Three small servo motors in a robot arm each drive a belt. One design of plate is to hold all three and let the belts be fitted and tightened.

Datum: the motor's axis, x toward the driven pulley. The motor has a 60 mm square flange, 7 mm thick, a Ø50 spigot 3 mm long, and four holes for M4 on Ø70, on the diagonals. The casting has four M5 threads at x = ±20, y = ±39 when the belt is taut, and an opening up to 65 mm wide in y between them. The plate must move 8 mm in +x and 3 mm in −x.

In two places the motor sits on the casting's side of the plate, in one on the other. One bay ends in a round wall of 57 mm radius, centred at x = −7. In another, a plug block stands in the plate's way at x = 44.4 when the belt is taut. Belt pull is up to 300 N. We use 1,200 a year.

Sliding sets the layout. Four slots, 5.5 mm wide and 11 mm between end centres, sit 2.5 mm toward −x of the casting's threads, which gives exactly 8 mm of travel one way and 3 the other. Four M5 screws at 5 kN each hold 2.4 kN by friction, eight times the belt's pull.

The plate is 70 × 92 mm, so it bridges the 65 mm opening and bears 13.5 mm on either side. With 5 mm corner radii it clears the round wall by 3 mm at the end of its travel. At the other end, 8 mm in, its edge is at x = 43 and clears the plug block by 1.4 mm.

Steel, 4 mm thick, gives the M4 screws more than five turns of thread, so no nuts are needed. The threads go right through, and the motor can be screwed on from either face. A 50.4 mm hole takes the spigot. Outline and slots are laser-cut; the threads are drilled and tapped in a jig, and the plate is zinc-plated.

CAD program (build123d, mm):

```python
"""Motor plate."""

import math
from dataclasses import dataclass
from functools import cache
from build123d import *

PITCH = {3: 0.5, 4: 0.7, 5: 0.8, 6: 1, 8: 1.25, 10: 1.5}
CLEAR = {3: 3.4, 4: 4.5, 5: 5.5, 6: 6.6, 8: 9, 10: 11}


def facing(way, x=0, y=0, z=0):
    """A plane through (x, y, z) that looks along a principal direction."""
    normal = tuple((1 if way[0] == "+" else -1) * (axis == way[1]) for axis in "xyz")
    return Plane((x, y, z), x_dir=(0, 1, 0) if way[1] == "x" else (1, 0, 0), z_dir=normal)


def polar(radius, degrees, centre=(0, 0)):
    return centre[0] + radius * math.cos(math.radians(degrees)), centre[1] + radius * math.sin(math.radians(degrees))


def ring(pcd, count, start=None):
    """Points on a pitch circle; without a start angle they straddle the x axis."""
    return tuple(polar(pcd / 2, (180 / count if start is None else start) + 360 * k / count) for k in range(count))


def corners(x, y):
    return (x, y), (-x, y), (-x, -y), (x, -y)


@dataclass(frozen=True)
class Holes:
    """A pattern of holes that enter a face. kind: "plain", "tap" or "ream"."""

    face: Plane
    at: tuple
    d: float
    depth: float
    kind: str = "plain"
    through: float = 0  # a tapped hole that is drilled right through this much metal
    counterbore: tuple = ()  # diameter, depth
    countersink: float = 0
    fine: float = 0  # pitch, if not coarse

    @property
    def pitch(self):
        return self.fine or PITCH[self.d]

    @property
    def drilled(self):
        return self.through or self.depth + (math.ceil(3 * self.pitch) if self.kind == "tap" else 0)

    def places(self, lift=0):
        return [self.face.location * Pos(x, y, lift) for x, y in self.at]


@dataclass(frozen=True)
class Motor:
    """AC servo: origin on the flange face, shaft along +z, plugs toward -x."""

    frame: float
    body: float  # across the flats
    flat: float  # width of a flat
    length: float
    flange: float
    cap: tuple  # encoder cap: diameter, length
    spigot: tuple
    pcd: float
    screw: int
    shaft: tuple
    key: tuple  # width, height over the shaft
    plug: tuple  # power plug: distance from the flange face, width, height
    ribs: int = 0  # cooling ribs on each free flat; they run on over the encoder's cap
    encoder_plug: tuple = ()  # reach from the axis, and place beside it, if it is not in line with the power plug
    ring: float = 0  # O-ring in the face that it is screwed to, if its shaft stands in grease


J4_MOTOR = Motor(60, 60, 40, 105, 7, (56, 20), (50, 3), 70, 4, (14, 30), (5, 2), (84, 18, 12))


def bolt_ring(face, screws, depth, kind="plain", **more):
    """The holes for a ring of screws (pitch circle, count, thread); an odd count starts on the x axis."""
    pcd, count, thread = screws
    return Holes(face, ring(pcd, count, 0 if count % 2 else None), thread if kind == "tap" else CLEAR[thread], depth, kind, **more)


def motor_holes(face, motor, depth, **more):
    return bolt_ring(face, (motor.pcd, 4, motor.screw), depth, "tap", **more)


MOTOR_PLATE, MOTOR_PLATE_SCREWS = (70, 92, 4), (20, 39)
PLATE_SLIDE = (8, 3)  # from the taut place: inward, to put a belt on, and outward


def figure(points, plane=Plane.XY, radius=0):
    with BuildSketch(plane) as sketch:
        Polygon(*points, align=None)
        if radius:
            fillet(sketch.vertices(), radius)
    return sketch.sketch


def turn(points, plane=Plane.XY, mode=Mode.ADD):
    """Revolves a (diameter, height) outline about the plane's normal."""
    section = figure([(d / 2, z) for d, z in points], Plane(plane.origin, x_dir=plane.x_dir, z_dir=-plane.y_dir))
    revolve(section, Axis(plane.origin, plane.z_dir), mode=mode)


def drill(*patterns):
    for holes in patterns:
        shape = [(0, 0), (holes.d, 0), (holes.d, -holes.depth)]
        if holes.drilled > holes.depth:
            shape += [(holes.d - holes.pitch, -holes.depth), (holes.d - holes.pitch, -holes.drilled)]
        if holes.counterbore:
            d, depth = holes.counterbore
            shape[1:2] = [(d, 0), (d, -depth), (holes.d, -depth)]
        if holes.countersink:
            shape[1:2] = [(holes.countersink, 0), (holes.d, (holes.d - holes.countersink) / 2)]
        with BuildPart() as tool:
            turn([*shape, (0, shape[-1][1])])
        with Locations(*holes.places()):
            add(tool.part, mode=Mode.SUBTRACT)


MOTOR_PLATE_HOLES = motor_holes(facing("+z", z=MOTOR_PLATE[2]), J4_MOTOR, MOTOR_PLATE[2], through=MOTOR_PLATE[2])


@cache
def motor_plate_blank():
    with BuildSketch() as blank:
        RectangleRounded(*MOTOR_PLATE[:2], 5)
        Circle(J4_MOTOR.spigot[0] / 2 + 0.2, mode=Mode.SUBTRACT)
        inward, outward = PLATE_SLIDE
        with Locations(((outward - inward) / 2, 0)), Locations(*corners(*MOTOR_PLATE_SCREWS)):  # the plate slides to tighten its belt
            SlotCenterToCenter(inward + outward, CLEAR[5], mode=Mode.SUBTRACT)
    return blank.sketch


with BuildPart() as plate:
    extrude(motor_plate_blank(), MOTOR_PLATE[2])
    drill(MOTOR_PLATE_HOLES)

result = plate.part
```
